The lid of a casualty stretcher is a formed plastic shell with a 2.5 mm wall. Hinges and gas-spring brackets are screwed to its skirt from outside, and the wall is too thin to hold the screws itself.

What is needed is a part behind the wall that receives them:

- two M5 screws, 38 mm apart on a horizontal line;
- below that line, the skirt's edge is 19 mm away; above it, the flat of the skirt ends after 16 mm;
- at the brackets, three of these sit side by side at 90 mm pitch;
- one hinge may have to take 300 N if the others are slack;
- nobody can hold a spanner inside while the screws are tightened;
- hands and blankets pass close by, and rain gets in;
- 1,350 pieces a year.

A threaded plate does both jobs: it holds the screws without a nut, and it spreads their pull over the plastic. At the hinges it is glued to the wall before the lid goes onto the stretcher, so that it neither drops nor turns with the first screw. At the brackets it is held by hand, while the lid is still off. It measures 64 × 22 mm, which fits within the flat of the skirt and leaves 26 mm between neighbours at the brackets. With 300 N on it, the pressure on the wall is 300 / (64 × 22) = 0.2 MPa.

The thickness is 5 mm, so each M5 thread is one diameter long. I choose 304 stainless steel because that short thread must survive repeated tightening and stay free of rust with no coating in the thread. The screws are stainless too, and such a pair can seize when dry, so they go in with fresh threadlocker each time, which also lubricates the thread. It is put into the plate's thread from inside, while the lid is off, and not on the screw: the liquid can crack the plastic if it wets the hole in the wall.

The blank is laser-cut, then drilled and tapped in a jig that sets the 38 mm spacing. Its corners have a 5 mm radius so that they do not dig into the shell. Tumbling takes the sharp edges off for the hands and blankets. It is the same both ways round, so it cannot be fitted wrongly.

The model, in build123d:

```python
"""Hinge backing."""

from collections import namedtuple
from build123d import *

HINGE_W = 56
HINGE_SCREW_X = (-19, 19)
PITCH = {3: 0.5, 4: 0.7, 5: 0.8, 6: 1, 8: 1.25, 10: 1.5}
TAP_DRILL = {3: 2.5, 4: 3.3, 5: 4.2, 6: 5, 8: 6.8, 10: 8.5}
DOWN = (0, 0, -1)
Drilling = namedtuple("Drilling", "at along d depth tapped", defaults=[False])


def facing(at, normal, x_dir=None):
    return Plane(origin=at, z_dir=normal, x_dir=x_dir).location


def drilled(holes):
    """The room that drills and taps leave: a thread at its major diameter, the tap drill three pitches deeper."""
    rooms = []
    for hole in holes:
        core = TAP_DRILL[hole.d] / 2 if hole.tapped else hole.d / 2
        depth = hole.depth + 3 * PITCH[hole.d] if hole.tapped else hole.depth
        step = [(hole.d / 2, hole.depth), (core, hole.depth)] if hole.tapped else []
        section = Wire.make_polygon([(r, 0, z) for r, z in [(0, -1), (hole.d / 2, -1), *step, (core, depth), (0, depth + 0.6 * core)]])
        rooms.append(facing(hole.at, hole.along) * Solid.revolve(Face(section), 360, Axis.Z))
    return rooms


BACKING_T, BACKING_H = 5, 22
BACKING_HOLES = [Drilling((x, 0, BACKING_T), DOWN, 5, BACKING_T + 2, True) for x in HINGE_SCREW_X]

with BuildPart() as plate:
    with BuildSketch():
        RectangleRounded(HINGE_W + 8, BACKING_H, 5)
    extrude(amount=BACKING_T)
    add(drilled(BACKING_HOLES), mode=Mode.SUBTRACT)

result = plate.part
```
